- The driven tyre of a 250 g classroom robot car. It must grip smooth tables and printed mats.
- Datum: the wheel's centre, on its mid-plane.
- The axle runs 21.7 above the floor.
- Rim: rigid, 37.6 across, 11.9 wide, edges rounded about 1 mm.
- The chassis edge is 9.95 inboard of the mid-plane. Ahead of the wheel the chassis widens, with an edge 23 in front of the axle and 5.0 to 6.6 below it.
- The car's width limit leaves 8.75 outboard of the mid-plane.
- Drive torque 30 mN·m, reversed suddenly; 12 N radial load from a leaning hand.
- Fitted by hand without glue; it must not creep round or come off.
- Two per car, 6,000 a year.

Natural rubber grips well and stretches far enough to be fitted, which this shape depends on. The lips are bored 27.6 mm and must pass a 37.6 rim, a stretch of 36%.

The axle height sets the moulded outside, 43.4 mm; stretching adds up to 0.4 to the radius. I mould the inner groove at 36.6, 1 mm under the rim, so the tyre sits about 2.7% stretched and holds by its own tension. A 2.8 mm lip on each side keeps it from walking off.

The width is 17.5, which leaves 1.2 mm to the chassis edge. The shoulders have a 3.5 mm radius.

Twenty-two wavy grooves, 1.8 wide and 1.2 deep, form the tread and leave 2.2 mm of rubber beneath. At the middle, where the tread plates part, a bridge 0.8 mm wide fills half of each groove's depth. The undercut inside needs a loose core ring, and the finished tyre is stretched off it.

The model, in CadQuery:

```python
"""Tyre."""

import cadquery as cq

TYRE_D, TYRE_W, TYRE_SHOULDER = 43.4, 17.5, 3.5
TYRE_LIP_D, TYRE_LIP_W = 27.6, 2.8
GROOVES, GROOVE_W, GROOVE_DEPTH, GROOVE_WAVE, GROOVE_END_D, GROOVE_TIE = 22, 1.8, 1.2, 1.0, 37.2, 0.8
RIM_D = 37.6
RIM_ROUND = 1
TYRE_STRETCH = 1.0  # the tyre is moulded this much under the rim and grips it
HUB_W = TYRE_W - 2 * TYRE_LIP_W


def tread_groove():
    """One wavy groove, standing out along +x, down to the carcass."""
    half, floor = TYRE_W / 2, TYRE_D / 2 - GROOVE_DEPTH
    y = GROOVE_W / 2
    groove = (
        cq.Workplane("YZ")
        .workplane(offset=TYRE_LIP_D / 2)
        .moveTo(-y, -half - 1)
        .threePointArc((-y - GROOVE_WAVE, -half / 2), (-y, 0))
        .threePointArc((-y + GROOVE_WAVE, half / 2), (-y, half + 1))
        .lineTo(y, half + 1)
        .threePointArc((y + GROOVE_WAVE, half / 2), (y, 0))
        .threePointArc((y - GROOVE_WAVE, -half / 2), (y, -half - 1))
        .close()
        .extrude(TYRE_D / 2)
    )
    tie = [
        (floor + GROOVE_DEPTH / 2, GROOVE_TIE / 2),
        (floor, GROOVE_TIE / 2),
        (floor, half - TYRE_SHOULDER + 0.5),
        (GROOVE_END_D / 2, half - 0.3),
        (GROOVE_END_D / 2, half + 2),
        (0, half + 2),
    ]
    carcass = (
        cq.Workplane("XZ")
        .polyline(tie + [(r, -z) for r, z in reversed(tie)])
        .close()
        .revolve(360, (0, 0, 0), (0, 1, 0))
    )
    return groove.cut(carcass)


groove = tread_groove()
rim = cq.Workplane("XY").cylinder(HUB_W, (RIM_D - TYRE_STRETCH) / 2).edges("%CIRCLE").fillet(RIM_ROUND)
tyre = (
    cq.Workplane("XY")
    .cylinder(TYRE_W, TYRE_D / 2)
    .edges("%CIRCLE")
    .fillet(TYRE_SHOULDER)
    .cut(cq.Workplane("XY").cylinder(TYRE_W + 2, TYRE_LIP_D / 2))
    .cut(rim)
)
for i in range(GROOVES):
    tyre = tyre.cut(groove.rotate((0, 0, 0), (0, 0, 1), (i + 0.5) * 360 / GROOVES))

result = tyre
```
